- Carries the moving end of a drag chain behind the travelling head of a dispensing machine.
- Datum: the head's flat rear face, at the height of the chain's underside.
- Head: two M4 threads in that face, one above the other, 16 and 32 below the datum.
- Chain end: 38 wide, lying level and running parallel to the face, its middle 64 behind it. Two M3 screws from above, 56 and 72 behind the face, in line with the head's threads.
- The chain's lower run passes 54 below the datum; stay clear of it.
- The chain weighs little, but somebody will lean on this place: allow 100 N at the chain's far edge, 83 behind the face.
- Indoors, with glue about. One per machine, 60 a year.

A hand on the far edge loads this bracket far more than the chain does: 100 N x 83 mm = 8,300 N mm in the leg. The weakest section is at the upper screw's hole, 29.5 wide and 3.04 thick. Its section modulus is 45 mm³, so the stress is about 180 MPa. S355 steel carries that. Sheet of half the thickness would see four times as much and bend for good.

The shape is a plain angle, laser-cut, folded once at 4.5 mm inside radius and powder coated. Its shelf reaches 83 mm, to the chain's outer edge. The leg ends 40 mm below the shelf's top, higher than the lower run.

Sharp laser-cut edges and square outer corners on the shelf would lie just where a hand leans, and could cut it. So those two corners are rounded to 5 mm, and all edges round the outline are broken by 0.3 mm ahead of coating. The holes stay as cut, since the pressed-in nuts grip by the metal at the rim.

The two shelf holes take pressed-in M3 nuts from below, so the chain is screwed down from above with one hand. The leg has plain 4.5 mm holes for the M4 screws.

The part in build123d (millimetres):

```python
"""Chain bracket."""

from build123d import *

SHEET, BEND_R = 1.52, 1.5
BRACKET_T = 3.04
BRACKET_R = 4.5
CLEAR = {3: 3.4, 4: 4.5, 5: 5.5, 6: 6.6, 8: 9}
CLINCH_HOLE = {3: 4.2, 4: 5.4}
BEAM_BED = 229
ARM_TOP = 37
LINK_W = 38
CHAIN_Y = 256
CHAIN_SCREWS = (-8, 8)
SHELF_W = 34
SHELF_SCREWS = (-16, -32)
SHELF_R = 5  # the outer corners, where a hand leans
EDGE_BREAK = 0.3
HEAD_BACK = BEAM_BED - ARM_TOP
DOWN = (0, 0, -1)
RIGHT = (1, 0, 0)
BACK = (0, 1, 0)
CUT = Mode.SUBTRACT


def facing(point, way):
    """A place at point whose z axis looks along way."""
    return Plane(point, x_dir=BACK if way[0] else RIGHT, z_dir=way).location


def boss(points, way, d, length, mode=Mode.ADD):
    with Locations(*[facing(p, way) for p in points]):
        Cylinder(d / 2, length, align=(Align.CENTER, Align.CENTER, Align.MIN), mode=mode)


def drilled(points, way, d, depth):
    boss(points, way, d, depth, CUT)


def outline(corners, plane=Plane.XY):
    """A sketch through corners (x, y) or (x, y, radius)."""
    area = sum(a[0] * b[1] - a[1] * b[0] for a, b in zip(corners, [*corners[1:], corners[0]]))
    with BuildSketch(plane) as sketch:
        Polygon(*[c[:2] for c in corners[::1 if area > 0 else -1]], align=None)
        for x, y, radius in (c for c in corners if len(c) == 3):
            fillet(sketch.vertices().sort_by_distance((x, y, 0))[0], radius)
    return sketch.sketch


def folded(face, plane, start, end, thickness=SHEET):
    """Bent sheet that lies to the left of the line through the corners of one face; a third number is an inside radius."""
    points = [Vector(*c[:2]) for c in face]
    lefts = [Vector(a.Y - b.Y, b.X - a.X).normalized() for a, b in zip(points, points[1:])]
    near, far = [], []
    for corner, point, a, b in zip(face, points, [lefts[0], *lefts], [*lefts, lefts[-1]]):
        other = point + (a + b) * (thickness / (1 + a.dot(b)))
        inside, turn = corner[2] if len(corner) == 3 else BEND_R, a.cross(b).Z
        bent = abs(turn) > 1e-6
        near.append((point.X, point.Y, inside + thickness * (turn > 0))[:2 + bent])
        far.append((other.X, other.Y, inside + thickness * (turn < 0))[:2 + bent])
    extrude(outline(near + far[::-1], plane.offset(start)), end - start)


with BuildPart() as bracket:
    folded([(CHAIN_Y + LINK_W / 2 - HEAD_BACK, 0), (0, 0, BRACKET_R), (0, SHELF_SCREWS[1] - 8)], Plane.YZ, -SHELF_W / 2, SHELF_W / 2, BRACKET_T)
    fillet(bracket.edges().filter_by(Axis.Z).group_by(Axis.Y)[-1], SHELF_R)
    # Only the cut faces round the outline have edges as short as the sheet is thick; the holes come later and stay as cut
    rim = [face for face in bracket.faces() if min(line.length for line in face.edges()) < BRACKET_T + 0.01]
    chamfer([line for face in rim for line in face.edges() if line.length > BRACKET_T + 0.01], EDGE_BREAK)
    drilled([(0, 0, z) for z in SHELF_SCREWS], BACK, CLEAR[4], BRACKET_T)
    drilled([(0, CHAIN_Y + y - HEAD_BACK, 0) for y in CHAIN_SCREWS], DOWN, CLINCH_HOLE[3], BRACKET_T)

result = bracket.part
```
